- First gear of a robot's turning axis: it sits on the servomotor and drives a large spur wheel in grease.
- Wheel: module 2.5, 87 teeth, 24 mm wide, 140 mm from the motor's axis. Measured from the motor's flange, its teeth lie between 23 and 47 mm.
- Motor shaft: Ø32 k6, ending at 38 mm, with a 10 mm key and an M12 centre thread. Its collar, Ø40, ends at 8 mm.
- An end plate, Ø38 x 10 mm, is drawn down by a screw in that thread.
- Housing bore round the gear: Ø72 mm, 51 mm deep.
- Peak torque 45 N m either way, at up to 3,450 rpm.
- Flanks can't be ground after hardening. Backlash of about 0.25 mm in the pair is accepted.
- No force may pass through the motor's bearings at fitting.
- 1,500 a year.

The centre distance fixes 25 teeth: 2.5 x (25 + 87) / 2 = 140 mm. At peak torque the teeth carry 2 x 45 / 0.0625 = 1,440 N. The contact pressure is then about 530 MPa, which asks for a hard surface, so the gear is hobbed from 16MnCr5 and case-hardened.

The teeth are 26 mm wide and overlap the wheel by 1 mm at each side. They are cut 0.125 mm thin, which gives distortion from hardening somewhere to go. The tips measure 67.5 mm and clear the housing by just over 2 mm.

A Ø52 hub carries the gear back to the motor's collar. At the other end a Ø40 recess starts at 39 mm, 1 mm beyond the shaft, so the end plate presses on the gear and not on the shaft. The screw then pulls the gear against the collar inside the shaft itself. The bore is ground to 31.99 mm for a light press, and a keyway takes the torque.

CAD program (CadQuery, mm):

```python
"""J1 pinion."""

import math
import cadquery as cq

LEAD_IN = 0.8
KEY_WIDE, KEY_RISE = 10, 3
STEP, SHAFT, REACH = 5, 32, 38  # of the motor
RECESS = 40
COLLAR, SHAFT_SHORT, PINION_FIT = 3, 1, 0.01  # the collar over the pilot; the shaft's end under the plate; by which a pinion's bore is under size (M6)
MODULE, TEETH = 2.5, 25
BACKLASH = 0.125
PINION_LONG = 42
WIDE, HUB = 26, 52


def polar(radius, angle):
    return radius * math.cos(math.radians(angle)), radius * math.sin(math.radians(angle))


def involute_teeth(module, teeth, level, thin, pressure_angle=20, addendum=1, dedendum=1.25):
    """The outline of a toothed wheel, with one tooth on +x."""
    pitch, pressure = module * teeth / 2, math.radians(pressure_angle)
    base, root, tip = pitch * math.cos(pressure), pitch - dedendum * module, pitch + addendum * module

    def flank(radius, k, side):
        angle = math.acos(min(base / radius, 1))
        half = (math.pi * module / 2 - thin) / (2 * pitch) + math.tan(pressure) - pressure - math.tan(angle) + angle
        return polar(radius, 360 * k / teeth + side * math.degrees(half))

    sketch = cq.Workplane("XY", origin=(0, 0, level)).moveTo(*flank(root, 0, -1))
    for k in range(teeth):
        if k:
            sketch = sketch.lineTo(*flank(root, k, -1))
        sketch = (
            sketch.lineTo(*flank(base, k, -1))
            .threePointArc(flank(pitch, k, -1), flank(tip, k, -1))
            .threePointArc(polar(tip, 360 * k / teeth), flank(tip, k, 1))
            .threePointArc(flank(pitch, k, 1), flank(base, k, 1))
            .lineTo(*flank(root, k, 1))
        )
    return sketch.close()


# z = 0 is the motor's flange
low, end = STEP + COLLAR, STEP + 1 + PINION_LONG
start, floor = end - WIDE, REACH + SHAFT_SHORT

hub = cq.Workplane("XY", origin=(0, 0, low)).circle(HUB / 2).extrude(start - low)
keyway = cq.Workplane("XY", origin=(SHAFT / 2 - 2, 0, low)).box(
    2 + KEY_RISE + 0.3, KEY_WIDE, end - low, centered=(False, True, False)
)
recess = cq.Workplane("XY", origin=(0, 0, floor)).circle(RECESS / 2).extrude(end - floor)

result = (
    involute_teeth(MODULE, TEETH, start, BACKLASH)
    .extrude(WIDE)
    .union(hub)
    .faces("<Z")
    .workplane(origin=(0, 0, low))
    .hole(SHAFT - PINION_FIT)
    .faces("<Z")
    .edges(cq.selectors.RadiusNthSelector(0))
    .chamfer(LEAD_IN)
    .cut(keyway)
    .cut(recess)
)
```
